Two sliding bars carry the loopers of our overlock head, one piece for both places: 2,400 a year.

Each runs in a bronze bushing of 8.00 mm bore, with a rod seal outside it. At the inner end a lever's fork, 4 mm thick with prongs 11 mm wide over all, moves the bar through a small block on a 3 × 8 mm dowel. The fork leans up to 19.5°. It must also keep the bar from turning. At the innermost point of the stroke the dowel is 71 mm from the seal's outer face, and the outer end must stay outside.

The looper has a round shank, 2.98 × 8 mm. The fitter turns it to set its gap and slides it to set its reach, then locks it. The longer stroke is ±17 mm at 100 Hz, so each gram costs 6.7 N.

Weight and wear decide this piece. It is 42CrMo4 bar, hardened where it slides and ground to 7.97 mm, which gives 0.03 mm of play. The dowel sits 75 mm from the outer end, so that end stops 4 mm short of the seal.

A slot 4.2 mm wide takes the fork with 0.1 mm each side and stops the bar turning. It starts 7.8 mm ahead of the dowel; the leaning prong needs about 7.3. The dowel is pressed into a 2.98 mm hole across both cheeks, 3.5 mm from the bar's end.

From the tail a 4 mm hole runs 46 mm deep. It removes about 3.4 g, or 23 N at full speed, and leaves a 2 mm wall.

In the outer end a reamed 3 mm socket, 9.5 deep, holds the looper's shank. An M2.5 set screw from the side, 2.5 mm long, locks it at any angle and depth. The seal decides its size and place: an M3 hole centred 3 mm from the end would reach 4.5 mm, so at the innermost point it would run 0.5 mm into the seal, and a screw 3 mm long would stand 0.5 mm proud of the 2.5 mm wall. The M2.5 hole, centred 2.2 mm from the end, reaches only 3.45 mm, 0.55 mm clear of the seal, and the screw lies flush.

The part in OpenSCAD (millimetres):

```openscad
// Looper bar.

$fn = 96;

FINE = 0.03;
TIGHT = 0.02;
BAR_D = 8;
BAR_PIN = 75;
PITCH = 0.45;  // M2.5

FORK_T = 4;

r = (BAR_D - FINE) / 2;
end = BAR_PIN + 3.5;
chamfer = 0.4;
eps = 0.01;

module blank() {
    rotate_extrude()
        polygon([
            [0, 0],
            [r - chamfer, 0],
            [r, chamfer],
            [r, end - chamfer],
            [r - chamfer, end],
            [0, end]
        ]);
}

module slot() {
    bottom = BAR_PIN - 7.8;
    translate([-6, -(FORK_T + 0.2) / 2, bottom])
        cube([12, FORK_T + 0.2, end - bottom + eps]);
}

// The drill that comes first runs on a little under a tap or reamer.
module reamed() {
    translate([0, 0, -eps]) {
        cylinder(d = 3, h = 9.5 + eps);
        cylinder(d = 2.8, h = 10 + eps);
    }
}

// Small and near the end, so that the set screw's hole never reaches the seal.
module tapped() {
    translate([0, -4, 2.2])
        rotate([-90, 0, 0]) {
            cylinder(d = 2.5, h = 4.2);
            cylinder(d = 2.5 - PITCH, h = 4.2 + 2 * PITCH);
        }
}

module drilled() {
    translate([0, 0, end - 46])
        cylinder(d = 4, h = 46 + eps);
}

module pin_hole() {
    translate([0, 0, BAR_PIN])
        rotate([90, 0, 0])
            cylinder(d = 3 - TIGHT, h = 2 * BAR_D, center = true);
}

difference() {
    blank();
    slot();
    reamed();
    tapped();
    drilled();
    pin_hole();
}
```
